- Open frame of a studio microphone's head. It lies horizontally, carries the grilles and lets sound in from both sides.
- Datum: the frame's horizontal axis, at mid-length.
- Below the middle: a neck 19 mm across, its seat curved to 50 mm diameter. Two M3 screws pass up 6 mm either side of the middle, along the axis, with a 5 mm hollow pin between them.
- Inside, above the neck: a nut piece 17 mm wide and 18 mm long, curved to 47 mm diameter.
- At each end: a grille ring, 46.9 mm outside, from 20.5 to 28 mm from the middle. It is tapped M2 on its left and right, 22.5 mm from the middle, for countersunk screws.
- Between the rings: a rolled stainless mesh, 46.9 mm outside and 40.5 mm long, open 18 mm wide along the bottom for the nut piece, to be joined and earthed along its borders.
- Load: 7.5 N from a hand that aims the head.
- 2,000 a year, used indoors.

The neck's seat and the grille rings settle the tube: 50 mm outside, 47 mm inside, so a 1.5 mm wall. I turn it from free-cutting brass, which also takes soft solder for the mesh, and make it 56 mm long so that it ends flush with the rings.

Two milled windows, 37 mm long, open the sides. They leave 9.5 mm at each end: 7.5 mm for the grille ring and 1.75 mm of overlap for soldering the mesh. The lower strap is 23 mm wide, 2 mm more than the neck on each side. The upper strap carries only mesh, so 8 mm is enough and more sound gets in. Window corners of 4.5 mm radius suit an ordinary end mill.

The four M2 countersinks are 4.4 mm across and about 1.1 mm deep, so they stay within the wall. The lower strap has a 5.2 mm hole for the pin and two of 3.4 mm for the screws. Paint goes on after soldering, with the bore masked where the rings and the nut piece sit: the rings have only 0.05 mm of room all round, and the frame and its mesh are earthed through bare metal at the nut piece.

CAD program (OpenSCAD, mm):

```openscad
// Head frame, drawn standing on end: its axis is Z, the origin is at mid-length, and -Y is down in use.

$fn = 96;
FRAME_FN = 192;
eps = 0.01;

EDGE = 0.3;
CLEAR = [[1.6, 1.8], [2, 2.2], [2.5, 2.7], [3, 3.4], [4, 4.5], [5, 5.5]];
SINK_D = 4.4;
FRAME_D = 50;
FRAME_BORE = 47;
FRAME_L = 56;
WINDOW_L = 37;
WINDOW_R = 4.5;
TOP_STRAP = 8;
BOTTOM_STRAP = 23;
RING_L = 7.5;
RING_SCREW = 2;
WIRE_HOLE = 5.2;
NECK_SCREWS = 12;
RING_Y = FRAME_L / 2 - RING_L;

NECK_HOLES = [-NECK_SCREWS / 2, NECK_SCREWS / 2];
FRAME_SCREWS = [for (end = [1, -1]) end * (RING_Y + RING_SCREW)];

module body() {
    rotate_extrude($fn = FRAME_FN)
        polygon([
            [FRAME_BORE / 2, -FRAME_L / 2],
            [FRAME_D / 2 - EDGE, -FRAME_L / 2],
            [FRAME_D / 2, -FRAME_L / 2 + EDGE],
            [FRAME_D / 2, FRAME_L / 2 - EDGE],
            [FRAME_D / 2 - EDGE, FRAME_L / 2],
            [FRAME_BORE / 2, FRAME_L / 2]
        ]);
}

module window() {
    offset(r = WINDOW_R)
        square([FRAME_D - 2 * WINDOW_R, WINDOW_L - 2 * WINDOW_R], center = true);
}

// A pair of windows that leaves a strap between them; way = 1 cuts towards -Y, -1 towards +Y
module windows(strap, way) {
    rotate([way * 90, 0, 0])
        translate([0, 0, -eps])
            linear_extrude(FRAME_D + eps)
                for (side = [1, -1])
                    translate([side * (strap + FRAME_D) / 2, 0])
                        window();
}

// Countersunk hole, going up from z = 0
module csk_hole(d, sink_d, depth) {
    cylinder(d = d, h = depth);
    translate([0, 0, -eps])
        cylinder(r1 = sink_d / 2 + eps, r2 = 0, h = sink_d / 2 + eps);
}

difference() {
    body();

    windows(TOP_STRAP, -1);
    windows(BOTTOM_STRAP, 1);

    for (side = [1, -1], z = FRAME_SCREWS)
        translate([side * FRAME_D / 2, 0, z])
            rotate([0, -side * 90, 0])
                csk_hole(lookup(2, CLEAR), SINK_D, 3);

    rotate([90, 0, 0]) {
        cylinder(d = WIRE_HOLE, h = FRAME_D);
        for (z = NECK_HOLES)
            translate([0, z, 0])
                cylinder(d = lookup(3, CLEAR), h = FRAME_D);
    }
}
```
